A camera gimbal of up to 0.29 kg, centred 76 mm ahead, rolls 30° each way about a fixed 8 mm axle, and this crosspiece carries its frame on that axle. From the roll axis, two ball bearings of 12 mm outside diameter, with 13.6 x 0.8 mm flanges whose outer faces lie 9.6 mm apart, sit one at each face; the frame's sides meet it 49 mm to the left and right, each with two M3 screws 7 mm above and below the axis, and M3 screws for the roll servo's posts pass through 26 mm either side. Loads reach 3 g outdoors, and the yearly number is 50.

Both bearings must line up, so they share one bore, cut through in the same set-up as the outline. The flanges' spacing fixes the thickness: 9.6 less twice 0.8 is 8 mm. The bore is 11.99 mm for a light press, with 0.3 mm chamfers, and a 20 mm hub leaves 4 mm of wall round it.

At 3 g the overhang gives 0.65 N m. Half goes to each end, where screws 14 mm apart take it as a pair of 23 N forces. The ends are 22 mm high and 12 mm long, for threads 8 mm deep. Between hub and ends the bar narrows to 11 mm, which still leaves 3.9 mm either side of the servo posts' holes, with 4.5 mm fillets at the steps. I mill it from 6061 and anodise it with the bore plugged, so the fit stays.

CAD program (CadQuery, mm):

```python
"""Roll yoke. x across the aircraft, z along the roll axis."""

import cadquery as cq

M3_CLEAR = 3.2
LEAD_IN = 0.3
SEAT_GRIP = 0.01
ROLL_BEARING = (8, 12, 3.5, 13.6, 0.8)
YOKE_T = 8
YOKE_HUB_D = 20
YOKE_WAIST = 11
YOKE_END = 22
YOKE_END_L = 12
YOKE_SCREW_PITCH = 14
FRAME_IN = 49
TAP_DEPTH = 8
SERVO_POST_Y = 26

inner = FRAME_IN - YOKE_END_L
yoke = (
    cq.Workplane("XY")
    .rect(2 * FRAME_IN, YOKE_WAIST)
    .extrude(YOKE_T)
    .union(cq.Workplane("XY").circle(YOKE_HUB_D / 2).extrude(YOKE_T))
    .union(
        cq.Workplane("XY")
        .rarray(FRAME_IN + inner, 1, 2, 1)
        .rect(YOKE_END_L, YOKE_END)
        .extrude(YOKE_T)
    )
)
yoke = (
    yoke.edges("|Z")
    .filter(lambda e: abs(abs(e.Center().y) - YOKE_WAIST / 2) < 0.01)
    .fillet(4.5)
)
yoke = (
    yoke.faces(">Z")
    .workplane(origin=(0, 0, YOKE_T))
    .hole(ROLL_BEARING[1] - SEAT_GRIP)
    .faces(">Z")
    .workplane(origin=(0, 0, YOKE_T))
    .rarray(2 * SERVO_POST_Y, 1, 2, 1)
    .hole(M3_CLEAR)
)
yoke = (
    yoke.edges("%CIRCLE")
    .filter(lambda e: abs(e.radius() - ROLL_BEARING[1] / 2) < 0.1)
    .chamfer(LEAD_IN)
)
for end, face in ((-1, "<X"), (1, ">X")):
    yoke = (
        yoke.faces(face)
        .workplane(origin=(end * FRAME_IN, 0, YOKE_T / 2))
        .pushPoints([(side * YOKE_SCREW_PITCH / 2, 0) for side in (-1, 1)])
        .hole(3, TAP_DEPTH)  # M3
    )

result = yoke
```
